The electronics box of a desktop turret stands on a turning plywood deck. This part locates the box there and keeps it from shifting when the deck starts and stops. The origin is the box's centre on the deck's top.

- Box: 69 by 35 mm, 25 mm high, with 1 mm corners. It is lowered in from above.
- Deck: flat, with two 3.3 mm holes at (±24, -9) mm.
- Screws: two 2.9 x 13 mm tapping screws come up through the deck and end in posts in the box. They have used 5.4 mm of their length when they reach the deck's top, and need at least 5.5 mm in the posts.
- Load: the box with its board, well under 100 g, turned at up to 500°/s.
- 50 a year.

The two screws hold the box down, so this part only has to place it and take side loads. A shallow open tray does that.

Inside it measures 69.6 by 35.6 mm, which leaves 0.3 mm round the box. The walls are 3 mm thick and the tray is 5 mm high, so they hold the box's lowest 3.4 mm. Their top edges are chamfered to lead it in.

The screws limit the floor. Of their 13 mm, 5.4 are used below the tray and 5.5 are needed above it, which leaves at most 2.1 mm. A floor of 1.6 mm gives the posts 6 mm of thread. Its two holes are 3.3 mm, so the screws pass freely and clamp deck, tray and box together.

The front wall has a gap 28 mm wide that runs 4.5 mm into the floor.

It is printed in PETG, flat on its floor and without supports.

The model, in FreeCAD:

```python
"""Tray."""

import FreeCAD as App
import Part
from FreeCAD import Vector

RUN = 0.3
LEAD_IN = 0.4
LARGE_HOLE = 3.3
TRAY_WALL = 3
TRAY_H = 5
TRAY_FLOOR = 1.6
TRAY_GAP = 28
BOX_L = 69
BOX_W = 35
BOX_SCREWS = [(-24, -9), (24, -9)]


def box_on_floor(l, w, h, x=0, y=0, z=0):
    return Part.makeBox(l, w, h, Vector(x - l / 2, y - w / 2, z))


length, width = BOX_L + 2 * RUN, BOX_W + 2 * RUN
tray = box_on_floor(length + 2 * TRAY_WALL, width + 2 * TRAY_WALL, TRAY_H)
tray = tray.makeFillet(2, [e for e in tray.Edges if e.BoundBox.ZLength > TRAY_H / 2])
tray = tray.cut(box_on_floor(length, width, TRAY_H, z=TRAY_FLOOR))
tray = tray.makeChamfer(LEAD_IN, [e for e in tray.Edges if e.CenterOfMass.z > TRAY_H - 0.01])
tray = tray.cut(box_on_floor(TRAY_GAP, 3 * TRAY_WALL, TRAY_H, y=-width / 2))
for x, y in BOX_SCREWS:
    tray = tray.cut(Part.makeCylinder(LARGE_HOLE / 2, TRAY_H, Vector(x, y, 0)))

result = tray
Part.show(result)
```
